Each drone arm has a cover on top that must be clamped near the motor. This part is the lower half of that clamp.

Datum: arm axis, at the middle of the clamp; mm.

- It grips a round metal socket, 23 in diameter, which begins 4.5 inboard of the datum and runs on outboard.
- The cover's clamp is 11 long and 26 wide over its ring. Its lower edge lies 0.3 above the axis.
- Two 2.2 x 9.5 tapping screws go up into the cover's bosses, 14.8 to each side of the axis.
- Load: screw tension and propeller wash on the cover.
- Sun and rain; removed for service.
- 6,000 a year.

At 6,000 a year a small two-part mould suits this piece. ASA matches its place in the sun.

It is a half ring, 26 outside and 23 inside, so the wall is 1.5. It is 11 long, like the clamp above it. Its upper edge stops 0.3 below the axis. That leaves a gap of 0.6 to the cover, which lets the screws squeeze the socket before the two edges meet.

A lug on each side carries a 2.5 clearance hole and is 2.7 thick. A short block joins each lug to the ring. With its seat 3 below the axis, the screw reaches 6.5 above it.

The ends taper by 1° away from the parting, which lies at the lugs, so the piece needs no slide.

The model, in build123d:

```python
"""Outer saddle. x runs out along the arm from its root, z up; the brief's datum lies at x = 120.5."""

import math
from build123d import *

ARM = 165
DRAFT = 1
DEEP_DRAFT = 0.6
CONE_ANGLE = 10
TUBE_D = 20
TUBE_FROM = 41
TUBE_L = 94
SOCKET_D = 23
SOCKET_DEPTH = 20
SOCKET_MOUTH = TUBE_FROM + SOCKET_DEPTH
MOUNT_NECK = -27
COVER_TO = 126
OUTER_FROM = 115
RING_D = 26
CLAMP_V, CLAMP_GAP, CLAMP_SEAT = 14.8, 0.6, -3
CLAMP_AT = (OUTER_FROM + COVER_TO) / 2
ADD, CUT, KEEP = Mode.ADD, Mode.SUBTRACT, Mode.INTERSECT


def peg(d, start, end, mode=ADD):
    """A round boss between two points."""
    way = Vector(end) - Vector(start)
    add(Solid.make_cylinder(d / 2, way.length, Plane(start, z_dir=way)), mode=mode)


def bore(d, start, end):
    peg(d, start, end, CUT)


def pad(xs, ys, zs, mode=ADD):
    """A block between three pairs of faces."""
    low, size = [min(v) for v in (xs, ys, zs)], [abs(b - a) for a, b in (xs, ys, zs)]
    add(Solid.make_box(*size, Plane(low)), mode=mode)


def outline(plane, points, inset=0):
    with BuildSketch(plane) as sketch:
        Polygon(*points, align=None)
        if inset:
            offset(amount=-inset, kind=Kind.INTERSECTION)
    return sketch.sketch


def plane_at(axis, level):
    return {"x": Plane.YZ.offset(level), "y": Plane.XZ.offset(-level), "z": Plane.XY.offset(level)}[axis]


def tapered(axis, points, ends, slope=None, inset=0):
    """A prism that narrows by the draft from its first end to its second."""
    lean = abs(ends[1] - ends[0]) * (slope or SLOPE)
    return Solid.make_loft([outline(plane_at(axis, end), points, inset + more).face().outer_wire() for end, more in zip(ends, (0, lean))], ruled=True)


def oblong(us, vs):
    (u0, u1), (v0, v1) = sorted(us), sorted(vs)
    return [(u0, v0), (u1, v0), (u1, v1), (u0, v1)]


def span(half, middle=0):
    return middle - half, middle + half


SLOPE, DEEP_SLOPE, CONE_SLOPE = [math.tan(math.radians(a)) for a in (DRAFT, DEEP_DRAFT, CONE_ANGLE)]


def arm_room():
    """What the cover and this saddle leave free for the arm's tube and the metal socket on its outer end."""
    with BuildPart() as room:
        peg(TUBE_D + 0.6, (SOCKET_MOUTH + 1, 0, 0), (TUBE_FROM + TUBE_L, 0, 0))
        peg(SOCKET_D, (OUTER_FROM - 1, 0, 0), (ARM + MOUNT_NECK + 0.5, 0, 0))
    return room.part


def saddle_slab():
    return tapered("z", oblong((OUTER_FROM, COVER_TO), span(2 * RING_D)), (-CLAMP_GAP / 2, -RING_D))


top = -CLAMP_GAP / 2
with BuildPart() as saddle:
    peg(RING_D, (OUTER_FROM, 0, 0), (COVER_TO, 0, 0))
    add(saddle_slab(), mode=KEEP)
    for v in span(CLAMP_V):
        peg(6, (CLAMP_AT, v, CLAMP_SEAT), (CLAMP_AT, v, top))
        pad(span(3, CLAMP_AT), (v, v * 0.78), (CLAMP_SEAT, top))
        bore(2.5, (CLAMP_AT, v, CLAMP_SEAT), (CLAMP_AT, v, 0))
        bore(4.8, (CLAMP_AT, v, -RING_D), (CLAMP_AT, v, CLAMP_SEAT))
    add(arm_room(), mode=CUT)

result = saddle.part
```
